- Carries the six blades of a centrifugal fan wheel and joins them to the motor's rotor.
- Datum: fan axis and the face that the blades stand on.
- Blades: on that face, between radii 121 and 177.5 mm.
- Rotor flange: bears on the opposite face; 186 mm across, with a centring spigot 143.96 mm in diameter and 2 mm high, and six M6 threads on a 166 mm circle.
- Balance clips: spring over a free edge near the outside, and need 6 mm of straight edge to grip.
- Motion: 3,230 rpm, passing 7.2 N·m.
- Air in an air handling unit, -20 to 60 °C, with condensate at times; wiped with a damp cloth.
- 3,000 a year.

Spinning suits a round part at 3,000 a year, since it needs only a former. Aluminium 5083 welds well, spins in its soft state and needs no paint in damp air.

The sheet is 3 mm thick. The disc is 388 mm across, so it runs 16.5 mm past the blade tips. Its edge is turned up away from the blades to 13 mm overall. That rim stiffens the flat disc, and above the 4 mm inside bend it leaves the 6 mm of straight edge that the clips need. Hoop stress at the rim is low: density times speed squared, 2,660 x 65.6² = 11 MPa.

The bore is 144 mm, only 0.04 mm over the spigot, because it alone centres the wheel. It is cut after the blades are welded, so weld distortion does not end up as runout. Six 6.6 mm holes clear the M6 screws.

The part in CadQuery (millimetres):

```python
"""Back disc."""

import cadquery as cq

WHEEL_T = 3
DISC_R = 194
DISC_RIM = 13
RIM_BEND = 4
WHEEL_PCD = 166
WHEEL_SCREWS = 6
DISC_BORE = 144

# Spun or drawn sheet
bend_r = DISC_R - WHEEL_T - RIM_BEND
bend_z = WHEEL_T + RIM_BEND
disc = (
    cq.Workplane("XZ")
    .moveTo(DISC_BORE / 2, 0)
    .lineTo(bend_r, 0)
    .tangentArcPoint((DISC_R, bend_z), relative=False)
    .lineTo(DISC_R, DISC_RIM)
    .lineTo(DISC_R - WHEEL_T, DISC_RIM)
    .lineTo(DISC_R - WHEEL_T, bend_z)
    .tangentArcPoint((bend_r, WHEEL_T), relative=False)
    .lineTo(DISC_BORE / 2, WHEEL_T)
    .close()
    .revolve(360, (0, 0, 0), (0, 1, 0))
)

wheel_holes = (
    cq.Workplane("XY")
    .polarArray(WHEEL_PCD / 2, 0, 360, WHEEL_SCREWS)
    .circle(6.6 / 2)
    .extrude(WHEEL_T, both=True)
)

result = disc.cut(wheel_holes)
```
